- At a jib's tip, a plastic sleeve round the lifting rope slides upwards when the hook is raised too far. This part guides that sleeve and stops it at both ends.
- Datum: the top face of a steel ring 6.35 mm thick, which carries the part in an M30 × 1.5 thread.
- Sleeve: Ø20, sliding 32 mm. At rest a Ø27 collar on it must be held at z = 24. At the end of travel its Ø26 step must be stopped at z = -10.35.
- A return spring, Ø31 outside and Ø27 inside, pushes up against the part's underside with 26 to 67 N.
- If the limit switch fails, the winch pulls the sleeve up with as much as 2,670 N.
- Below the ring the part stands inside a coiled cable with a Ø49 opening.
- Indoors, never lubricated; fitted from below.
- 150 a year.

The dangerous load pushes upwards, so the part screws in from below and a collar takes that load on the ring's underside. Its thread only has to keep it in place. The collar is Ø38 and 4 mm thick. With its flats and chamfer it bears on about 305 mm², so 2,670 N gives 9 MPa.

Two flats 32 mm apart take a spanner. Between them the collar is still wide enough to seat the Ø31 spring.

Above the ring a Ø25 neck rises to z = 24, where the sleeve's collar rests. The bore is 20.2 mm and 34 mm long, so the sleeve slides freely and cannot tilt far.

All faces are round one axis, so it is turned from bar in one run, and only the flats are milled. Stainless steel needs no coating in the bore, where paint would wear off. A relief behind the thread lets the collar seat fully.

The model, in FreeCAD:

```python
"""Fairlead guide. M30 x 1.5 in the steel ring; z = 0 is the ring's top face."""

import FreeCAD as App
import Part
from FreeCAD import Vector

LEAD = 0.5
RING_T = 6.35
FAIRLEAD_D = 20
LEADER_D, LEADER_TOP, LEADER_THREAD, LEADER_COLLAR, LEADER_COLLAR_H, LEADER_FLATS = 25, 24, 30, 38, 4, 32  # the sleeve's guide

LEADER_LOW = -RING_T - LEADER_COLLAR_H

bore_r = (FAIRLEAD_D + 0.2) / 2
collar_r = LEADER_COLLAR / 2
thread_r = LEADER_THREAD / 2
groove_r = (LEADER_THREAD - 2.4) / 2
leader_r = LEADER_D / 2

# Half section of the turned piece, with a lead-in on each outer corner
section = [
    (bore_r + LEAD, LEADER_LOW),
    (collar_r - LEAD, LEADER_LOW),
    (collar_r, LEADER_LOW + LEAD),
    (collar_r, -RING_T - LEAD),
    (collar_r - LEAD, -RING_T),
    (groove_r, -RING_T),
    (groove_r, 2.15 - RING_T),
    (thread_r, 2.15 - RING_T),
    (thread_r, 2 - LEAD),
    (thread_r - LEAD, 2),
    (leader_r, 2),
    (leader_r, LEADER_TOP - LEAD),
    (leader_r - LEAD, LEADER_TOP),
    (bore_r + LEAD, LEADER_TOP),
    (bore_r, LEADER_TOP - LEAD),
    (bore_r, LEADER_LOW + LEAD),
]
points = [Vector(r, 0, z) for r, z in section]
face = Part.Face(Part.makePolygon(points + points[:1]))
guide = face.revolve(Vector(0, 0, 0), Vector(0, 0, 1), 360)

flats = Part.makeBox(LEADER_FLATS, 2 * LEADER_COLLAR, 4 * LEADER_TOP,
                     Vector(-LEADER_FLATS / 2, -LEADER_COLLAR, -2 * LEADER_TOP))
guide = guide.common(flats)

result = guide
Part.show(result)
```
